A manikin's head turns on a vertical spindle, and this bracket joins the head to it. Heights count up from the face of the fixed disc on the neck; other sizes count from the turning axis, in mm.

- Bearing: a bush with a 15.08 mm body, 3.8 long, pressed into the bracket from below. Its 2 mm flange lies on the disc.
- Clamp: a friction washer of 23 mm diameter bears on the bracket at height 6, under a disc spring and the spindle's nut.
- Stop: a screw head of 7 mm diameter on the disc, 15.5 out on the patient's right. The head turns ±60°.
- Face frame: bears on the bracket at height 6, with M4 screws 25 to each side and 38 forward.
- Skull: its walls are of 3.5 mm HDPE. Inside, they stand at 71 on each side at their widest, 20 forward, and curve in to 70.5 at 2 forward. Two M4 screws enter through each wall at height 24, 9 and 28 forward.

Take 6 N·m in any direction, jolts included, from a head of up to 3 kg. It works dry, indoors. Make 200 a year.

One folded plate reaches all three neighbours, with no welds or loose angles. It is 4 mm S355MC, laser cut, bent and zinc plated; this cold-forming grade takes the bends' inner radius of 4 mm. That thickness fills the space between the bush's flange at height 2 and the face frame at 6, and suits the bush's 3.8 mm body.

The base has a 15 mm seat for the bush, reamed to H8, since a laser's spread of 0.1 mm would swallow the press of 0.08. Beside it, a curved notch 8 mm wide lets the stop screw travel, and its two ends limit the turn, so no separate stop is needed.

A notch of 7.1 mm would leave the screw head only 0.05 mm on each side, less than the laser's spread, and a knurled M4 head measures up to 7.22 mm, so the head could jam. At 8 mm, even a knurled head keeps 0.39 mm on each side, and the notch's inner edge, at 11.5 mm, lies right under the friction washer's rim, where a slight overhang does no harm. The centres of the notch's ends stand at 58°: the 7 mm head runs 0.5 mm past them, which is 1.8° at 15.5 mm out, and so stops the turn at 59.8°.

Two tabs fold up at the sides, 33 mm wide. Their outer faces stand at 70.4 mm, which leaves 0.6 mm to each skull wall at its widest, but only 0.1 mm at the tabs' rear edges. Where the moulding comes out tighter, its thin walls spring apart over the tabs. The M4 holes are tapped in the plate, 22 mm above its underside and well clear of the bend.

If the 6 N·m tips the head sideways, each tab carries 6 / 0.141 = 43 N. At a lever of at most 70 mm on 33 × 4 mm, that is 34 MPa.

The part in CadQuery (millimetres):

```python
"""Skull bracket."""

import math
import cadquery as cq

HEAD_TURN = (-60, 60)
PLATE = 4
FLANGE = 2
STOP_PLAY, STOP_INSET = 0.5, 2  # on each side of the stop screw's head; degrees from the turn's limits to the centres of the notch's ends
SEAT, STOP_R = 15, 15.5
CAP_HEAD = 7
HEAD_HALF, WALL = 77, 3.5
SKIN = 2.5
YAW_X, SKULL_SCREW_X, SKULL_SCREW_Z = 50, 74, (9, 28)
FRAME_SCREWS = ((-25, 38), (25, 38))


def polar(r, degrees):
    return r * math.cos(math.radians(degrees)), r * math.sin(math.radians(degrees))


def arc_slot(r, width, start, end, depth):
    """A slot with round ends, along an arc about the origin."""
    middle = (start + end) / 2
    inner, outer = r - width / 2, r + width / 2

    def tip(angle, turn):
        (x, y), (dx, dy) = polar(r, angle), polar(width / 2, angle + turn)
        return x + dx, y + dy

    return (
        cq.Workplane("XY")
        .moveTo(*polar(outer, start))
        .threePointArc(polar(outer, middle), polar(outer, end))
        .threePointArc(tip(end, 90), polar(inner, end))
        .threePointArc(polar(inner, middle), polar(inner, start))
        .threePointArc(tip(start, -90), polar(outer, start))
        .close()
        .extrude(depth)
    )


# Runs on the head's turning spindle: its x points to the patient's right, its y to the face. z = 0 is its underside, at height 2.
t = PLATE
corner = 2 * t
half = HEAD_HALF - SKIN - WALL - 0.2
x = half - 0.4
z0, z1 = SKULL_SCREW_Z[0] - 7, SKULL_SCREW_Z[1] + 7
top = SKULL_SCREW_X - YAW_X + 5

# The flat base, with the seat of the swivel's bush and the notch whose ends stop the joint
side = [(20, -25), (48, z0), (x - corner, z0), (x - corner, z1), (48, z1), (34, 47)]
base = (
    cq.Workplane("XY")
    .polyline(side + [(-px, py) for px, py in side[::-1]])
    .close()
    .extrude(t)
    .cut(cq.Workplane("XY").circle(SEAT / 2).extrude(t))
    .cut(cq.Workplane("XY").pushPoints(FRAME_SCREWS).circle(4 / 2).extrude(t))
    .cut(arc_slot(STOP_R, CAP_HEAD + 2 * STOP_PLAY, HEAD_TURN[0] + STOP_INSET, HEAD_TURN[1] - STOP_INSET, t))
)

# A flange with its bend
c = math.sqrt(0.5)
flange = (
    cq.Workplane("XZ", origin=(0, z1, 0))
    .moveTo(x - corner, 0)
    .threePointArc((x - corner + 2 * t * c, corner - 2 * t * c), (x, corner))
    .lineTo(x, top)
    .lineTo(x - t, top)
    .lineTo(x - t, corner)
    .threePointArc((x - corner + t * c, corner - t * c), (x - corner, t))
    .close()
    .extrude(z1 - z0)
    .edges("|X and >Z")
    .fillet(3)
)
screws = (
    cq.Workplane("YZ", origin=(x - t - 1, 0, 0))
    .pushPoints([(z, SKULL_SCREW_X - YAW_X - FLANGE) for z in SKULL_SCREW_Z])
    .circle(4 / 2)
    .extrude(t + 2)
)
flange = flange.cut(screws)

result = base.union(flange).union(flange.mirror("YZ"))
```
